Wheel spindle of a robotic mower: it carries a 230 mm wheel and passes on the gearmotor's torque. Distances run outward along the axle from the gearmotor's face.

- Gear shaft: 8 mm, 18 mm long, with a 3 × 3 key from 5 to 15. It must slide in by hand.
- Two 6001 bearings (12 mm bore) at 20 to 28 and 31 to 39, a 3 mm spacer between; a DIN 471 circlip holds them.
- The housing leaves 24 mm across beside the inner bearing.
- Shaft seal for 12 mm, at 43 to 50.
- Wheel hub: 12.05 mm bore, driven by a 5 mm cross pin centred at 72.8. The bore steps down to 8.4 mm at 77.8; the outer face is at 79.8, with a 1.6 mm washer and an M8 lock nut 9.2 mm high.
- Loads: 98 N at 63 mm, 49 N sideways at the tyre's tread, 7 N m torque.
- Wet grass, fertiliser. 16,000 a year.

Wet grass at the seal rules out plain steel, since a rusty track eats the lip. Stainless 303 turns freely, and everything here is round, so it comes from bar.

The inner end is an 18 mm coupling with an 8.02 mm bore, 15 mm deep, and a broached keyway. A 4 mm cross hole gives the broach somewhere to end. The key sees 7 N m / 4 mm = 1,750 N.

The coupling's shoulder at 20 stops the first bearing, and the circlip groove at 39.1 holds the second. That groove, 11.5 mm across, is the weakest section by the bearings: 98 N × 24 mm plus 49 N × 115 mm is 8.0 N m, about 54 MPa. Beyond it the diameter drops to 11.95 mm, so bearings slide over the seal track and press only on their seats.

The cross pin's 5 mm hole weakens the spindle more than the groove does. It leaves a modulus of π × 11.95³ / 32 − 5 × 11.95² / 6 = 48.5 mm³. If the pin takes the whole 49 N × 115 mm = 5.6 N m of the sideways load, that is 116 MPa, and 129 MPa together with the torque's 32 MPa of shear. Annealed 303 yields at 190 MPa or more, so a single knock does not bend it. But the spindle turns under the load, so the bending reverses at every turn, and the hole's edge about doubles it: 2 × 116 = 232 MPa. Annealed bar with a tensile strength of 500 MPa endures about 40% of that, 200 MPa, so under the full sideways load it can crack there in time. The bar must be cold-drawn 303 with a tensile strength of at least 700 MPa, which endures about 280 MPa.

The 12 mm part ends at 77.2, 0.6 mm short of the hub's step. The nut therefore clamps the hub against the cross pin and never bottoms on the shoulder. The M8 thread starts behind a relief and runs to 91.3.

The model, in build123d:

```python
"""Spindle."""

import math
from functools import cache
from build123d import *

TUB = [(-326, 52, 20), (-205, 122, 60), (100, 122, 30)]  # floor of the mower's chassis tub: corners and their radii; its half width, 122, places the gearmotor's face
SEAT_Y = TUB[-1][1] + 1.2
GASKET_GAP = 2.5
DRIVE_Y = SEAT_Y + GASKET_GAP
GEAR_SHAFT = (8, 18)
GEAR_KEY, GEAR_KEYWAY, RELIEF_HOLE = (5, 15), (3, 5.4), (4, 16.5)  # key DIN 6885 3 x 3 x 10; the keyway's width and floor; the hole that it ends in
SPINDLE_D = 12
SEAL_TRACK = SPINDLE_D - 0.05  # the bearings slide over it
BEARINGS_AT = (20, 31)
CLIP_AT = 39.1
COUPLING_D, COUPLING_AT, CROSS_PIN = 18, 4, (5, 32)
WEB_Y = 200
HUB_FACE = 5.5
PIN_SEAT, HUB_STEP = 1, 3.5  # the nut clamps the hub against the cross pin
PIN_AT = WEB_Y - DRIVE_Y + PIN_SEAT - CROSS_PIN[0] / 2
NUT_AT = WEB_Y - DRIVE_Y + HUB_FACE
SPINDLE_END = NUT_AT + 11.5


def tan(degrees):
    return math.tan(math.radians(degrees))


SPINDLE_SHOULDER, SPINDLE_BORE = WEB_Y - DRIVE_Y + HUB_STEP - 0.6, 15
SPINDLE = [(COUPLING_D / 2 - 0.5, COUPLING_AT), (COUPLING_D / 2, COUPLING_AT + 0.5), (COUPLING_D / 2, BEARINGS_AT[0] - 1),
           (COUPLING_D / 2 - 1, BEARINGS_AT[0]), (SPINDLE_D / 2, BEARINGS_AT[0]), (SPINDLE_D / 2, CLIP_AT + 2), (SEAL_TRACK / 2, CLIP_AT + 3),
           (SEAL_TRACK / 2, SPINDLE_SHOULDER - 1), (SEAL_TRACK / 2 - 0.5, SPINDLE_SHOULDER), (4, SPINDLE_SHOULDER), (4, SPINDLE_END - 0.8), (3.2, SPINDLE_END)]


@cache
def make_spindle():
    with BuildPart() as spindle:
        with BuildSketch(Plane.XZ):
            bore = GEAR_SHAFT[0] / 2 + 0.01
            Polygon((0, COUPLING_AT + SPINDLE_BORE + bore / tan(59)), (bore, COUPLING_AT + SPINDLE_BORE), (bore, COUPLING_AT + 0.4), (bore + 0.4, COUPLING_AT),
                    *SPINDLE, (0, SPINDLE_END), align=None)
            with Locations((SPINDLE_D / 2, CLIP_AT + 0.55)):  # groove for a circlip DIN 471 12
                Rectangle(0.5, 1.1, mode=Mode.SUBTRACT)
            with Locations((4, SPINDLE_SHOULDER + 1)):  # relief of the M8 thread
                Rectangle(1.7, 2, mode=Mode.SUBTRACT)
        revolve(axis=Axis.Z)
        Box(*GEAR_KEYWAY[::-1], GEAR_KEY[1] + 1, align=(Align.MIN, Align.CENTER, Align.MIN), mode=Mode.SUBTRACT)
        with Locations((COUPLING_D / 2, 0, RELIEF_HOLE[1])):
            Cylinder(RELIEF_HOLE[0] / 2, COUPLING_D, rotation=(0, 90, 0), mode=Mode.SUBTRACT)
        with Locations((0, 0, PIN_AT)):
            Cylinder(CROSS_PIN[0] / 2, 20, rotation=(0, 90, 0), mode=Mode.SUBTRACT)
    return spindle.part


result = make_spindle()
```
